This piece carries the sensor column of a driverless stacker and closes the top of its chassis. It joins a bulkhead along its rear edge, and rests on two upright plates, 10 mm thick, whose inner faces are 380 mm either side of the centre line and which reach 120 mm forward of the bulkhead. The column's foot takes four M10 screws, 100 mm either side of the centre line and 29 and 95 mm in front of the bulkhead; its cables come down through the middle, and those of the side stop buttons about 300 mm out. A plug socket hangs on the front edge by two M5 screws, 132 and 228 mm right of centre. Allow for a person pushing the column's top, 885 mm up, with 300 N. We build 200 a year, for dry indoor use.

The push gives 300 × 0.885 = 266 N·m at the column's foot. With screw rows 66 mm apart, each M10 on the pulled side takes about 2 kN.

I make the shelf from 15 mm S355 plate, laser-cut, drilled and tapped, then welded in and painted with the chassis. That thickness gives the M10 screws a full thread without nuts, and leaves room for M5 threads in the front edge.

It is 792 × 120 mm, so it overhangs each upright plate by 6 mm, which leaves a ledge for the weld. A 120 × 56 window under the column and a 190 × 74 window on each side let the cables down. Across the windows 292 mm of plate is left, but the side windows cut the outer strips off from the column, so I count only the two strips of 75 mm beside the middle window. Even if the rear weld took the whole moment, they would see only about 266,000 / (150 × 15² / 6) = 47 MPa.

The model, in build123d:

```python
"""Top shelf. The bulkhead's front face is at y = 190 and the shelf's front edge at y = 70; x = 0 is the centre line, and z = 0 is halfway through the plate."""

from build123d import *

Y = (0, 1, 0)
NZ = (0, 0, -1)
SIDES = (-1, 1)
COLUMN_Y = 128
FLANGE_BOLTS = [(s * 100, COLUMN_Y + y) for s in SIDES for y in (-33, 33)]
WALL_Y = 190
CHEEK_X, CHEEK_T, CHEEK_FRONT = 380, 10, 70
SHELF_T = 15
LOOM_SOCKET_X = 180
LOOM_SOCKET_EAR = 48
PITCH = {3: 0.5, 4: 0.7, 5: 0.8, 6: 1, 8: 1.25, 10: 1.5, 12: 1.75}


def outline(corners):
    """A flat outline through corners (x, y), or (x, y, radius) where they are rounded."""
    with BuildSketch() as sketch:
        Polygon(*[c[:2] for c in corners], align=None)
        for x, y, radius in (c for c in corners if len(c) == 3):
            fillet(sketch.vertices().sort_by_distance((x, y, 0))[0], radius)
    face = sketch.face()
    return face if face.normal_at().Z > 0 else -face


def both_sides(half):
    return half + [(-c[0], *c[1:]) for c in half[::-1]]


def tapped(m, at, along, length, through=False, pitch=None):
    """A tapped hole with that length of thread; the pilot runs on for the tap's lead."""
    p = pitch or PITCH[m]
    thread = length + 2.5 * p * through
    return {"at": at, "along": along, "d": round((m - p) * 20) / 20, "depth": thread + 2 * p + 0.3 * m, "tap": m, "tap_depth": thread, "pitch": p}


def bore(holes):
    """Cuts the holes of a table, each with the point of its drill."""
    cutters = []
    for hole in holes:
        r, depth = hole.get("ream", hole["d"]) / 2, hole["depth"]
        mouth = [(hole["tap"] / 2, 0), (hole["tap"] / 2, hole["tap_depth"]), (r, hole["tap_depth"])] if "tap" in hole else [(r, 0)]
        if "countersink" in hole:
            mouth = [(hole["countersink"] / 2, 0), (mouth[0][0], hole["countersink"] / 2 - mouth[0][0]), *mouth[1:]]
        profile = [(0, -1), (mouth[0][0], -1), *mouth, (r, depth - 0.6 * r), (0, depth)]
        cutters.append(Plane(hole["at"], z_dir=hole["along"]) * Solid.revolve(Plane.XZ * outline(profile), 360, Axis.Z))
    add(cutters, mode=Mode.SUBTRACT)


def plate(face, t, holes=(), windows=(), plane=Plane.XY):
    """A cut plate, t thick about its plane, with its cut windows and its drilled holes."""
    with BuildPart() as piece:
        with BuildSketch(plane):
            add(face)
            for window in windows:
                add(window, mode=Mode.SUBTRACT)
        extrude(amount=t / 2, both=True)
        if holes:
            bore(holes)
    return piece.part


def oblong(x0, x1, y0, y1, r):
    return outline([(x0, y0, r), (x1, y0, r), (x1, y1, r), (x0, y1, r)])


CHEEK_OUT = CHEEK_X + CHEEK_T
SHELF_HOLES = [tapped(10, (x, y, SHELF_T / 2), NZ, SHELF_T, True) for x, y in FLANGE_BOLTS]
SHELF_HOLES += [tapped(5, (LOOM_SOCKET_X + s * LOOM_SOCKET_EAR, CHEEK_FRONT, 0), Y, 12) for s in SIDES]

shape = outline(both_sides([(CHEEK_OUT + 6, CHEEK_FRONT, 5), (CHEEK_OUT + 6, WALL_Y)]))
windows = [oblong(-60, 60, COLUMN_Y - 28, COLUMN_Y + 28, 12), oblong(135, 325, 98, 172, 12), oblong(-325, -135, 98, 172, 12)]

result = plate(shape, SHELF_T, SHELF_HOLES, windows)
```
